- Job: close one side of a wheeled equipment box and carry a motor-driven chuck.
- Datum: middle of the lower edge, u along the wall, v up. Seen from outside.
- Box: 200 mm high; the neighbouring walls' inner faces are at u = ±197.
- Rails behind have M4 threads at u = 0 and ±135, v = 172, and at u = ±62.5, v = 14.
- Corner pillars behind have M4 threads at u = ±188, v = 14, 93 and 172. Cover strips lie over these, outside, from u = ±178 outward.
- Drive axis: u = −80, v = 102. Its 86 mm flange bears on the inner face, with a pilot 40.7 mm across and 2.5 mm long, and six M5 threads on a 72 mm circle, the first at 30°.
- Load: 250 N downward, 58 mm outside the inner face.
- People brush past the outer face. Dry, indoors.
- 5 a year.

The drive's overhang decides the thickness: 250 N × 58 mm = 14.5 N·m. I let a strip as wide as the flange carry half above it and half below. In 3.04 mm sheet that is 7250 / (86 × 3.04² / 6) = 55 MPa, well under the yield of 5052-H32, near 190 MPa. The sheet is also thicker than the 2.5 mm pilot, which therefore stays inside it.

The blank is laser-cut, 393.5 × 200 mm, so it ends just short of the neighbouring walls' inner faces. A 41 mm bore centres the pilot with 0.15 mm of play all round, and six 5.5 mm holes take the flange's screws.

The five rail holes are countersunk, so those heads leave nothing to catch on; only the flange's low pan heads stand out, close round the chuck. The six end holes are plain, 4.8 mm, because the strips cover them and hold the screw heads. A 6 mm hole mirrors the drive axis at u = +80.

The model, in FreeCAD:

```python
"""Shaft wall."""

import math
import FreeCAD as App
import Part
from FreeCAD import Vector

SHEET = 3.04
CLEAR = {3: 3.2, 4: 4.8, 5: 5.5, 6: 6.6}
SINK = {4: 9.0, 5: 11.2, 6: 13.5}
WALL_H = 200
WALL_L = 393.5
LOW_ROW, HIGH_ROW = 14, 172
MID_ROW = (LOW_ROW + HIGH_ROW) / 2
HIGH_SCREWS = (-135, 0, 135)
LOW_SCREWS = (-62.5, 62.5)
CORNER_SCREW = 188
SHAFT_Y, SHAFT_H = -80, 102
SPARE_HOLE = 6
WALL_BORE = 41
FLANGE_PCD = 72


def polar(radius, angle):
    return radius * math.cos(math.radians(angle)), radius * math.sin(math.radians(angle))


def ring_of(pcd, count, first):
    return [polar(pcd / 2, first + 360 * k / count) for k in range(count)]


WALL_SUNK = [(u, HIGH_ROW) for u in HIGH_SCREWS] + [(u, LOW_ROW) for u in LOW_SCREWS]
WALL_PLAIN = [(u, v) for u in (-CORNER_SCREW, CORNER_SCREW) for v in (LOW_ROW, MID_ROW, HIGH_ROW)]
FLANGE_HOLES = ring_of(FLANGE_PCD, 6, 30)
SHAFT_WALL_HOLES = [(SHAFT_Y, SHAFT_H, WALL_BORE), (-SHAFT_Y, SHAFT_H, SPARE_HOLE),
                    *[(SHAFT_Y + u, SHAFT_H + v, CLEAR[5]) for u, v in FLANGE_HOLES]]


def cut_round(u, v, d):
    return Part.makeCylinder(d / 2, SHEET, Vector(u, v, 0))


def cut_sunk(u, v, size):
    """A clearance hole with its 90 degree countersink."""
    r = SINK[size] / 2
    return cut_round(u, v, CLEAR[size]).fuse(Part.makeCone(0, r, r, Vector(u, v, SHEET - r)))


holes = [cut_sunk(u, v, 4) for u, v in WALL_SUNK]
holes += [cut_round(u, v, CLEAR[4]) for u, v in WALL_PLAIN]
holes += [cut_round(u, v, d) for u, v, d in SHAFT_WALL_HOLES]

panel = Part.makeBox(WALL_L, WALL_H, SHEET, Vector(-WALL_L / 2, 0, 0))
for hole in holes:
    panel = panel.cut(hole)

result = panel.removeSplitter()
Part.show(result)
```
